Dirty water and litter fall from a 32.5 mm hose into the waste tank of a floor scrubber, and the litter must be caught before it reaches the 25 mm drain. The hose ends 100 mm above the tank's floor. Two plastic bosses stand on that floor, 40 mm apart, about 14 mm high, 24 mm across and widening to 27 mm at the foot; they are there to locate the catcher. When the tank is full the water stands about 63 mm above the floor, and floating litter must still stay inside. A caretaker lifts it out by hand every day through an opening 260 by 190 mm, without tools. The water is soapy and the air above it moves fast. 200 a year.

I make it an open box, 90 by 90 mm, that simply stands over the bosses: lift it 14 mm and it is free. Two 32 mm holes in its floor drop over the 27 mm feet with 2 mm to spare all round and keep it from sliding. Left open, these holes would drop litter up to 32 mm into the tank once the basket is lifted off the bosses, and it can block the 25 mm drain. So a closed cap, pressed from 1 mm stainless, 32 mm inside and 16 mm high, stands over each hole and is welded to the basket's floor all round. With the floor's 1 mm, that leaves 2 mm above a 14 mm boss.

The walls are 76 mm high. That puts the rim 13 mm above the full tank's water, so nothing floats out, and leaves 24 mm under the hose.

Each wall has 25 holes of 6.4 mm, small against the 25 mm drain. Together they open 100 × 32 = 3,200 mm², nearly four times the hose's bore, so the basket still drains when much of it is covered.

It is laser-cut and folded from 1 mm stainless 304 and, once the caps are welded on, pickled and passivated, since it lives in soapy dirt. The four upright corners stay open, which saves welding and lets it rinse clean. Through these 3 mm gaps it also sheds the last 8 mm of water, which stands below the lowest holes. A wet hand takes hold of the walls' eight upper corners every day, and left square they would be sharp: they are rounded to 5 mm, and every edge is deburred before the basket is pickled.

The model, in FreeCAD:

```python
"""Debris basket. It stands over two bosses on the tank's floor, whose underside is at ROOF_Z, and lifts out through the tank's mouth."""

import math

import FreeCAD as App
import Part
from FreeCAD import Vector

SIDES = (-1, 1)
X, Y, Z = Vector(1, 0, 0), Vector(0, 1, 0), Vector(0, 0, 1)
TANK_WALL = 7
ROOF_Z = 780
INSERTS = {5: (10, 10, 8.5, 13), 6: (12, 12, 10, 15), 8: (14, 14, 12, 18)}
BASKET_AT, BASKET_SIZE = (-136, 0), (90, 90, 76)  # its rim stands above the full tank's water
BOSS_ROOM = 16  # from the tank's floor up to the inside of the cap over a boss


def channel(origin, across, opening, width, depth, sheet, length):
    """Sheet folded to a U, with an inside radius of one thickness; the origin is the middle of its back."""
    along = across.cross(opening)

    def at(u, v):
        return origin + across * u + opening * v - along * (length / 2)

    def outline(half, base, radius):
        mid = radius * (1 - math.sqrt(0.5))
        return [
            Part.LineSegment(at(-half, depth), at(-half, base + radius)).toShape(),
            Part.Arc(at(-half, base + radius), at(-half + mid, base + mid), at(-half + radius, base)).toShape(),
            Part.LineSegment(at(-half + radius, base), at(half - radius, base)).toShape(),
            Part.Arc(at(half - radius, base), at(half - mid, base + mid), at(half, base + radius)).toShape(),
            Part.LineSegment(at(half, base + radius), at(half, depth)).toShape(),
        ]

    edges = outline(width / 2, 0, 2 * sheet) + outline(width / 2 - sheet, sheet, sheet)
    for s in SIDES:
        edges.append(Part.LineSegment(at(s * width / 2, depth), at(s * (width / 2 - sheet), depth)).toShape())
    profile = Part.Face(Part.Wire(Part.sortEdges(edges)[0]))
    return profile.extrude(along * length)


def boss_room(wall=0):
    """The room round a boss, or that with the wall of its cap."""
    d = INSERTS[5][2] + 2 * TANK_WALL + 9.5 + 2 * wall
    height = BOSS_ROOM + wall
    room = Part.makeCylinder(d / 2, height)
    top = [e for e in room.Edges if abs(e.CenterOfMass.z - height) < 0.01]
    return room.makeFillet(2 + wall, top)


BASKET_SEATS = [Vector(BASKET_AT[0], BASKET_AT[1] + s * 20, ROOF_Z) for s in SIDES]

width, length, height = BASKET_SIZE
mesh = [(u, z) for u in range(-28, 29, 14) for z in range(12, height - 10, 12)]

basket = channel(Vector(0, 0, 0), X, Z, width, height, 1, length - 6)
basket = basket.fuse(channel(Vector(0, 0, 0), Y, Z, length, height, 1, width - 6)).removeSplitter()

# the walls' upper corners, where a hand takes hold
corners = [e for e in basket.Edges if abs(e.CenterOfMass.z - height) < 0.01 and e.Length < 1.5]
basket = basket.makeFillet(5, corners)

basket = basket.cut([Part.makeCylinder(6.4 / 2, 2 * width, Vector(-width, u, z), X) for u, z in mesh])
basket = basket.cut([Part.makeCylinder(6.4 / 2, 2 * length, Vector(u, -length, z), Y) for u, z in mesh])

# The caps follow the mesh, whose lowest row would pierce them.
places = [Vector(0, seat.y - BASKET_AT[1], 0) for seat in BASKET_SEATS]
basket = basket.fuse([boss_room(1).translated(place) for place in places]).removeSplitter()
basket = basket.cut([boss_room().translated(place) for place in places])

result = basket.removeSplitter()
Part.show(result)
```
